Four posts carry the load body of a small trailer. Each is held by an M8 bolt that comes up from below through the frame's 3 mm plywood skin and 10 mm of printed plastic, into a thread 12.7 mm long in the post. This part sits under the skin and spreads the bolt's pull, so that its 16 mm washer doesn't dent the wood. If the load lies at the front of the body, a post pulls upwards with up to 130 N, on top of the bolt's own tension. The frame's edge is 33 mm outboard of the bolt and the nearest fitting 54 mm inboard; below there is more than 100 mm of air. Splashes and grit reach it. Twenty a year.

What counts here is area and stiffness under a bolt head. A plate of 26 by 62 mm gives about 1,500 mm² on the plywood, against some 150 under the washer alone. The 130 N pull then presses the wood with less than 0.1 MPa, and the bolt's tension is spread in the same way.

I make it 12 mm thick, so that it passes the pull outwards instead of bending round the washer. The thickness also suits a stock bolt. Washer, foot, skin and plastic add up to 1.6 + 12 + 3 + 10 = 26.6 mm, so an M8 by 40 reaches 13.4 mm into the post and fills its 12.7 mm thread.

It is printed flat in PETG, which doesn't mind water, with the layers pressed together by the bolt. The hole is 8.5 mm with a small lead-in, and the upright corners are rounded to 2 mm.

CAD program (build123d, mm):

```python
"""Post foot."""

from build123d import *

LEAD = 0.5
CLEAR = {3: 3.4, 3.5: 3.9, 4: 4.5, 6: 6.4, 8: 8.5, 10: 10.5}  # through holes by screw size
FOOT_W, FOOT_L, FOOT_T = 26, 62, 12
DOWN = (Align.CENTER, Align.CENTER, Align.MAX)


def bore(places, d, depth, lead=LEAD):
    """Holes with a lead-in, from each place down its z axis."""
    with Locations(*places):
        Cylinder(d / 2, depth, align=DOWN, mode=Mode.SUBTRACT)
        if lead:
            Cone(d / 2, d / 2 + lead, lead, align=DOWN, mode=Mode.SUBTRACT)


with BuildPart() as p:
    with BuildSketch():
        RectangleRounded(FOOT_W, FOOT_L, 2)
    extrude(amount=FOOT_T)
    bore([(0, 0, FOOT_T)], CLEAR[8], FOOT_T)

result = p.part
```
